One member must join the wheels, battery, electrics and upper frame of an 85 kg indoor robot. Zero: drive axle's middle; −y forward; mm.
- Panels' inner faces: front radius 742 about (0,441), which the plate backs against bumper knocks; rear y=303; sides x=±254
- Wheel wells 65×186 at (±195,0); M4 (±195,±100)
- Pillars M8, flush below: (±161,−192), (±210,118)
- Rocker clevises, up to 2.2 kN each: M6, flush above, (±135±44,130±14); dowels Ø5 (±135±44,130)
- Castors M8: (±130±25.75,−206±30.75)
- Struts M10: (±67,165); buffers M6: (±135,130±84.2)
- Battery tray, 356×170 at (0,196): M6 (±170,196±11), (±170,196±38)
- Panel posts, M4 from below: (±227,−205), (±227,150), (±209,−243), (±205,276)
- Bumper M4: (±180±13,−237), (±194,−205±13)
- Boards M3: (35±64,−130±56), (22,−104), (13,−166), (104±37,15±29), (104,15±42)
- Cases M4: 82×132 (−104,20); 72×162 (0,22); 56×26 (−5,−220), (66,−220); 112×27 (25,−270); 86×38 (−95,−224); 76×22 (−95,−168), (−95,−122)
- Sensors M12×1: (±225,−232), (±225,283)
- Leads: Ø14 (±115,−88); Ø8.5 (±53,102); earth M4 (−70,−76)
- 100 yearly

Nearly everything screws into this piece, so I want threads in the plate itself, without nuts. Steel of 8 mm gives the castors' M8 screws 7.5 mm of thread, nearly a full diameter. It is cut by laser, drilled, tapped and countersunk from both faces, then powder coated against mop water. The threads, the dowel holes and a spot round the earth screw are masked: a coat of 0.08 mm would narrow the 5.1 mm holes to 4.94 mm, and the earth lead needs bare steel.

The front edge follows the panel at radius 741.7, 0.3 mm behind it, so a knock on the bumper ends on steel.

The wheel wells stand in notches that are open to the sides. Closed ones would leave strips only 8 mm wide outside the wells.

The clevises' dowel holes are 5.1 mm, because the two dowels of each clevis stand 88 mm apart and must both go in.

A stepped window under the battery takes out about 277 cm², or 1.7 kg. It is 96 mm wide between the struts' studs and 236 mm wide behind them, and the battery's tray closes it.

CAD program (build123d, mm):

```python
"""Floor plate. Its front edge backs the front panel, and so is the bumper's stop. z = 0 is its underside, 45 mm above the drive axle."""

from math import cos, degrees, radians, sin, sqrt, tan
from build123d import *

WALL = 2.5
BOND = 0.1  # glue line
FLOOR_Z, FLOOR_T = 130, 8  # floor plate
BASE_HALF = 259
PANEL_HALF = 235
BASE_FRONT = -304
BASE_REAR = 306
PANEL_T, FRONT_R = 3, 745
FRONT_Y = BASE_FRONT + FRONT_R  # centre of the bowed front
CORNER_Y = FRONT_Y - sqrt(FRONT_R**2 - PANEL_HALF**2)
INSET = 2.5
BUMPER_PIN = (180, 148)
GUIDE_FOOT = -237
GUIDE_SCREW = 13
SWITCH_AT = (194, -205)
POST_FOOT = 27
PILLARS = ((161, -192), (-161, -192), (-210, 118), (210, 118))
WHEEL_X = 195
MOTOR_LEAD, STRUT_LEAD = (115, -88), (53, 102)  # grommets in the floor plate
WELL_R = 95
WELL_Z = 101
WELL_HALF = 30
WELL_SCREW = 100
FRONT_CASTOR, REAR_CASTOR = (130, -206), (135, 234)
ROCKER_Z = 100
ROCKER_SWING = 7
PIVOT_Y = 130
PIVOT_Z = 50
PIVOT_DROP, CLEVIS_DROP = ROCKER_Z - PIVOT_Z, FLOOR_Z - PIVOT_Z
CLEVIS_SCREWS = (44, 14)
BUFFER = (20, 10)
STRUT_X = 67
STRUT_Y = (-28, 165)
BALL_THREAD = 10
BATTERY_Y = 196
STRAP_SCREW = (170, 11)
TRAY_SCREW = 38
FLOOR_WINDOW = ((0, 118), (48, 118, 10), (48, 183, 10), (118, 183, 10), (118, 274, 10), (0, 274))  # saves weight, and is closed by the battery's tray
EARTH_STUDS = (-70, -76), (24, 0)  # on the floor plate and the deck plate
BOXES = {  # length, width and height, then x, y and turn of each on the floor plate
    "Navigation computer": ((120, 100, 48), (-104, 20, 90)),
    "Wheel driver": ((150, 90, 32), (0, 22, 90)),
    "Contactor": ((44, 44, 52), (-5, -220, 180), (66, -220, 180)),
    "Safety relay": ((100, 45, 25), (25, -270, 180)),
    "Converter": ((74, 56, 30), (-95, -224, 180)),
    "Regulator": ((64, 40, 22), (-95, -168, 180), (-95, -122, 180)),
}
POWER_AT = (35, -130)
POWER_HOLES = (64, 56)
POWER_MIDDLE = (-13, 26), (-22, -36)  # two more posts bear the push of the plugs
IO_AT = (104, 15)
IO_POSTS = ((37, 29), (0, 42))
DROP_SENSORS = ((225, -232), (-225, -232), (225, 283), (-225, 283))  # outside the wheels' tracks
REAR_POST_X = 205
CASTOR_HX = 61.5  # bolt holes apart, along the plate's length
CASTOR_HY = 51.5  # bolt holes apart, along its width
METRIC = {2: (0.4, 2.4, 3.8, 1.5), 2.5: (0.45, 2.9, 4.5, 2), 3: (0.5, 3.4, 5.5, 2.5), 4: (0.7, 4.5, 7, 3), 5: (0.8, 5.5, 8.5, 4), 6: (1, 6.6, 10, 5), 8: (1.25, 9, 13, 6)}
WIDE_DOWEL_HOLE = 5.1  # takes the 5 mm dowels of a pair that stands far apart, and is drilled in a jig
CUT, KEEP = Mode.SUBTRACT, Mode.INTERSECT
UP = (0, 0, 1)
DOWN = (0, 0, -1)
FROM_BASE = (Align.CENTER, Align.CENTER, Align.MIN)


def corners(u, v, about=(0, 0)):
    return [(about[0] + a, about[1] + b) for a, b in ((u, v), (-u, v), (-u, -v), (u, -v))]


def on_z(z, points):
    return [(x, y, z) for x, y in points]


def upward(edges):
    face = Face(Wire(edges))
    return face if face.normal_at().Z > 0 else -face


def outline(points):
    """A sketch through (u, v) corners. A third number rounds the corner, or chamfers it if negative."""
    spots, turns, edges = [Vector(p[0], p[1]) for p in points], [], []
    for k, p in enumerate(points):
        here, size = spots[k], p[2] if len(p) > 2 else 0
        back, on = (spots[k - 1] - here).normalized(), (spots[(k + 1) % len(spots)] - here).normalized()
        half = radians(back.get_angle(on)) / 2
        reach = size / tan(half) if size > 0 else -size
        crown = here + (back + on).normalized() * (size / sin(half) - size) if size > 0 else None
        turns.append((here + back * reach, crown, here + on * reach))
    for k, (first, crown, last) in enumerate(turns):
        if (first - turns[k - 1][2]).length > 1e-6:
            edges.append(Edge.make_line(turns[k - 1][2], first))
        if first != last:
            edges.append(Edge.make_line(first, last) if crown is None else Edge.make_three_point_arc(first, crown, last))
    return upward(edges)


def both_sides(points):
    """The corners of an outline that is symmetric about u = 0, from one half."""
    whole = [*points, *((-p[0], *p[1:]) for p in reversed(points) if p[0])]
    return [p for k, p in enumerate(whole) if p[0] or whole[k - 1][1] != p[1]]


def oblong(length, width, corner=None, at=(0, 0)):
    """A rectangle with round corners; a slot if no corner is given."""
    return outline([(*p, min(length, width) / 2 if corner is None else corner) for p in corners(length / 2, width / 2, at)])


def prism(sketch, axis, a, b):
    """A sketch in (x, y), (y, z) or (x, z), pulled from a to b along the third axis."""
    plane = {"z": Plane.XY.offset(a), "x": Plane.YZ.offset(a), "y": Plane.XZ.offset(-a)}[axis]
    return Solid.extrude(plane * (sketch if isinstance(sketch, Face) else outline(sketch)), Vector(*((b - a) * (axis == k) for k in "xyz")))


def rod(d, a, b):
    way = Vector(b) - Vector(a)
    return Solid.make_cylinder(d / 2, way.length, Plane(a, z_dir=way))


def facing(point, way):
    return Location(Plane(point, z_dir=way))


def drill(d, depth, way, points):
    with Locations(*(facing(p, way) for p in points)):
        Cylinder(d / 2, depth, align=FROM_BASE, mode=CUT)


def clear(screw, depth, way, points, sunk=0):
    """Clearance holes, with counterbores for the heads if sunk."""
    drill(METRIC[screw][1], depth, way, points)
    if sunk:
        drill(METRIC[screw][2] + 0.5, sunk, way, points)


def countersink(screw, depth, way, points):
    drill(METRIC[screw][1], depth, way, points)
    with Locations(*(facing(p, way) for p in points)):
        Cone(1.12 * screw, screw / 2, 0.62 * screw, align=FROM_BASE, mode=CUT)


def box_screws(size):
    return corners(size[0] / 2 + 6, size[1] / 2 - 9)


def box_places(name):
    return [Pos(x, y) * Rot(0, 0, turn) for x, y, turn in BOXES[name][1:]]


def round_front(along, radius):
    """The frame of the spot that lies so far along an arc of the front; -y looks out."""
    return Pos(0, FRONT_Y) * Rot(0, 0, degrees(along / radius)) * Pos(0, -radius)


def panel_posts():
    """Frames of the posts' faces, by panel; -y looks out."""
    side = BASE_HALF - INSET - WALL - BOND
    inner = FRONT_R - PANEL_T - BOND
    return {"left": [Pos(side, y) * Rot(0, 0, 90) for y in (-205, 150)], "right": [Pos(-side, y) * Rot(0, 0, -90) for y in (-205, 150)],
            "front": [round_front(s, inner) for s in (-220, 220)], "rear": [Pos(x, BASE_REAR - PANEL_T) * Rot(0, 0, 180) for x in (-REAR_POST_X, REAR_POST_X)]}


def post_screws(behind):
    return [tuple((frame * Pos(0, behind)).position)[:2] for frames in panel_posts().values() for frame in frames]


def mirrored(points):
    return [(side * x, y) for side in (1, -1) for x, y in points]


def power_posts(at=(0, 0)):
    return [*corners(*POWER_HOLES, at), *((at[0] + x, at[1] + y) for x, y in POWER_MIDDLE)]


def io_posts(at=(0, 0)):
    return [*corners(*IO_POSTS[0], at), *corners(*IO_POSTS[1], at)[1:3]]


def castor_screws(at):
    return corners(CASTOR_HY / 2, CASTOR_HX / 2, at)


def bumper_screws():
    """Of the guides, and of the switches."""
    sides = (-GUIDE_SCREW, GUIDE_SCREW)
    return mirrored([(BUMPER_PIN[0] + s, GUIDE_FOOT) for s in sides]), mirrored([(SWITCH_AT[0], SWITCH_AT[1] + s) for s in sides])


def tray_screws():
    return corners(STRAP_SCREW[0], TRAY_SCREW)


def buffer_places():
    """A rocker meets the outer edge of a buffer at each end of its swing."""
    swing, (d, height) = radians(ROCKER_SWING), BUFFER
    reach = (CLEVIS_DROP - height - (PIVOT_DROP + FLOOR_T) / cos(swing)) / tan(swing) - d / 2
    return [(REAR_CASTOR[0], PIVOT_Y + side * reach) for side in (1, -1)]


def clevis_dowels():
    return mirrored([(CLEVIS_SCREWS[0], 0)])


front, edge, rocker_x = FRONT_R - PANEL_T - 0.3, PANEL_HALF + 1, REAR_CASTOR[0]
boxes = [(place * Pos(*p)).position for name, (size, *_) in BOXES.items() for place in box_places(name) for p in box_screws(size)]
notch = 2 * (WELL_HALF + WALL + 0.5), 2 * sqrt((WELL_R + WALL + 0.5) ** 2 - (FLOOR_Z - WELL_Z) ** 2)
with BuildPart() as plate:
    extrude(outline(both_sides([(0, BASE_FRONT), (edge - 50, BASE_FRONT), (edge, CORNER_Y + 14, 4), (edge, BASE_REAR - 8, 4), (0, BASE_REAR - 8)])), FLOOR_T)
    add(rod(2 * front, (0, FRONT_Y, 0), (0, FRONT_Y, FLOOR_T)), mode=KEEP)
    add([prism(oblong(2 * notch[0], notch[1], 1, at), "z", 0, FLOOR_T) for at in mirrored([(WHEEL_X + notch[0] / 2, 0)])], mode=CUT)
    extrude(outline(both_sides(FLOOR_WINDOW)), FLOOR_T, mode=CUT)
    countersink(8, FLOOR_T, UP, on_z(0, PILLARS))
    countersink(6, FLOOR_T, DOWN, on_z(FLOOR_T, mirrored(corners(*CLEVIS_SCREWS, (rocker_x, PIVOT_Y)))))
    drill(WIDE_DOWEL_HOLE, FLOOR_T, UP, on_z(0, mirrored([(rocker_x + x, PIVOT_Y) for x, _ in clevis_dowels()])))
    clear(4, FLOOR_T, UP, on_z(0, post_screws(POST_FOOT)))
    drill(14, FLOOR_T, UP, on_z(0, mirrored([MOTOR_LEAD])))
    drill(8.5, FLOOR_T, UP, on_z(0, mirrored([STRUT_LEAD])))
    drill(12, FLOOR_T, UP, on_z(0, DROP_SENSORS))
    drill(BALL_THREAD, FLOOR_T, UP, on_z(0, mirrored([(STRUT_X, STRUT_Y[1])])))
    drill(8, FLOOR_T, UP, on_z(0, mirrored(castor_screws(FRONT_CASTOR))))
    drill(6, FLOOR_T, UP, on_z(0, [(x, y + BATTERY_Y) for x, y in tray_screws() + corners(*STRAP_SCREW)] + mirrored(buffer_places())))
    drill(4, FLOOR_T, UP, [*on_z(0, [*sum(bumper_screws(), []), *corners(WHEEL_X, WELL_SCREW), EARTH_STUDS[0]]), *boxes])
    drill(3, FLOOR_T, UP, on_z(0, power_posts(POWER_AT) + io_posts(IO_AT)))

result = plate.part
```
